Two places in a saxophone's keywork have one metal arm pressing on another part that slides along it as both turn. Each needs a quiet, slippery cushion on the arm.

- The arms are 3 mm wide. Their straight undersides are 10 mm long on one and 19 mm on the other.
- The parts that slide are the rounded shoulder of a pad cup and the edge of a 3 mm lever.
- Force: up to about 3 N.
- The cushion sets the height of a pad, so a repairer must be able to sand off up to 0.5 mm to adjust it, and to replace it without tools for metal.
- No click when the parts meet.
- Two per instrument, 6,000 a year.

Cork is quiet, slides on smooth metal and can be sanded, so the cushion is a plain strip of it, glued to the arm. A worn one is scraped off and replaced.

It is as wide as the arm, 3 mm: wider would leave an unsupported edge that crumbles. A small disc would do if the parts only met, but here the contact travels, so the strip is 10 mm long. One length then serves both arms.

At 1.5 mm thick, it still has 1 mm of cork left after the repairer has sanded away 0.5 mm.

The strips are cut from sheet on a steel-rule die, which suits a plain rectangle and costs little for 6,000 a year.

The part in CadQuery (millimetres):

```python
"""Cork strip."""

import cadquery as cq

ARM_T = 3
BUMPER_T = 1.5
CORK_STRIP_L = 10

cork = cq.Workplane("XY").box(ARM_T, CORK_STRIP_L, BUMPER_T, centered=(True, True, False))

result = cork
```
